Behind a quadcopter's body hangs a small GPS holder that the user tilts by hand. Design the piece that carries it.

Datum: the deck, midway between two knurled standoffs, 5 mm in diameter, at x ±11; y is forward. Another part takes the standoffs from 8 mm above the deck, so stay below that there. The deck ends at y −11.4.

The hinge axis runs across at y −34.7, height 4. The holder's knuckle is 20 mm long and 8 mm in diameter, with an M3 threaded tube right through. An M3 × 8 button screw enters from each side; friction under these screws must hold the tilt. The holder's flat floor lies 4.2 mm from the axis and must come to rest at 45° tail down.

Holder and module weigh 12 g. Tail-first landings are common, and the piece should give, not snap. Flexible plastics can't be printed here. Quantity: 1,500 a year.

TPU gives in a tail landing, and since it can't be printed here it is moulded. The underside is flat and serves as the parting face; one side pin forms both hinge eyes in line, and the walls have half a degree of draft.

Two sleeves, 8 mm high with 4.8 mm bores, grip the 5 mm standoffs without fasteners. From them two arms, 7 mm high at the waist, run back to lugs 2.7 mm thick. The lugs stand 19.4 mm apart for a 20 mm knuckle, so each is squeezed 0.3 mm and brakes the tilt. The screws still reach over 5 mm into the tube.

A bar joins the lugs behind the knuckle. Its sloping face meets the holder's floor flat at 45°, out to 9 mm from the hinge. It also stops the lugs from spreading.

The part in build123d (millimetres):

```python
"""Tail fork. A bar joins the lugs behind the knuckle; the GPS holder's floor lies flat on it at its lowest tilt."""

import math
from build123d import *

STANDOFF_D = 5
M3_CLEAR = 3.2
FORK_BORE = STANDOFF_D - 0.2
LEAD_IN = 0.3
TPU_DRAFT = 0.5
TAIL_POST = (11, -91.8)
TAIL_SLEEVE = [(6.5, 3), (8.5, 4.3), (13.5, 4.3), (15.3, 2.5)]
TAIL_WEB_Y = -0.5
KNUCKLE_L, LUG_SQUEEZE = 20, 0.3  # the hinge screws squeeze each lug against the knuckle
FORK_H, FORK_WAIST, FORK_GAP, FORK_LUG_T = 8, 7, KNUCKLE_L - 2 * LUG_SQUEEZE, 2.7
STOP_BAR_REACH = 9  # along the GPS holder's floor, from the hinge
FORK_BENDS_Y = (-8, -20, -25, -30)
HINGE_Y, HINGE_Z = -34.7, FORK_H / 2
FORK_OUTLINE = [*TAIL_SLEEVE, (15.6, -8), (18.4, -26.8), (FORK_GAP / 2 + FORK_LUG_T, -30.4), (FORK_GAP / 2 + FORK_LUG_T, -46), (FORK_GAP / 2, -46),
                (FORK_GAP / 2, -28.2), (13, -26), (12, -18), (11, -8), (7, -4), (5, TAIL_WEB_Y)]
GPS_FLOOR = 4.2
GPS_LOW = 45


def both_sides(half):
    """A closed outline from its right half."""
    return [*half, *((-p[0], *p[1:]) for p in reversed(half) if p[0])]


def pair(x, y):
    return [(x, y), (-x, y)]


def corners(points, convex, concave):
    """An outline anticlockwise, as (x, y, corner radius)."""
    if sum(a[0] * b[1] - b[0] * a[1] for a, b in zip(points, [*points[1:], points[0]])) < 0:
        points = points[::-1]
    out = []
    for a, b, c in zip([points[-1], *points], points, [*points[1:], points[0]]):
        turn = (b[0] - a[0]) * (c[1] - b[1]) - (b[1] - a[1]) * (c[0] - b[0])
        out.append((b[0], b[1], b[2] if len(b) > 2 else convex if turn > 0 else concave))
    return out


def outline(points, convex=0, concave=0):
    """The face inside an outline, with its corners rounded."""
    rows = corners(points, convex, concave)
    with BuildSketch() as face:
        Polygon(*[row[:2] for row in rows], align=None)
        for x, y, radius in rows:
            if radius:
                fillet(face.vertices().sort_by_distance((x, y, 0))[0], radius)
    return face.sketch


def on_stop(along, up):
    """A place (y, z) on the fork, from the hinge: back along the GPS holder's floor at its lowest tilt, and square to it."""
    place = Vector(-along, up).rotate(Axis.Z, GPS_LOW)
    return HINGE_Y + place.X, HINGE_Z + place.Y


low = math.radians(GPS_LOW)
crest = on_stop((GPS_FLOOR * math.cos(low) - HINGE_Z) / math.sin(low), GPS_FLOOR)
end, ridge, nest = on_stop(STOP_BAR_REACH, GPS_FLOOR), on_stop(GPS_FLOOR, GPS_FLOOR), on_stop(GPS_FLOOR, 0)
front = TAIL_SLEEVE[1][1] + 1
side = [(front, 0), (front, FORK_H), *zip(FORK_BENDS_Y, (FORK_H, FORK_WAIST, FORK_WAIST, FORK_H)), (*crest, HINGE_Z), end, (end[0], 0)]
with BuildPart() as fork:
    extrude(outline(both_sides(FORK_OUTLINE), 1, 1), amount=FORK_H)
    draft([face for face in fork.faces() if abs(face.normal_at().Z) < 0.5], Plane.XY, TPU_DRAFT)
    extrude(Plane.YZ * outline(side), amount=KNUCKLE_L, both=True, mode=Mode.INTERSECT)
    extrude(Plane.YZ * outline([(end[0], 0), end, ridge, nest, (nest[0], 0)]), amount=(FORK_GAP + FORK_LUG_T) / 2, both=True)
    with Locations(*[Plane(p, z_dir=(0, 0, -1)) for p in pair(TAIL_POST[0], 0)]):
        CounterSinkHole(FORK_BORE / 2, STANDOFF_D / 2 + LEAD_IN, counter_sink_angle=90)
    with Locations(Plane((0, HINGE_Y, HINGE_Z), z_dir=(1, 0, 0))):
        Hole(M3_CLEAR / 2)

result = fork.part
```
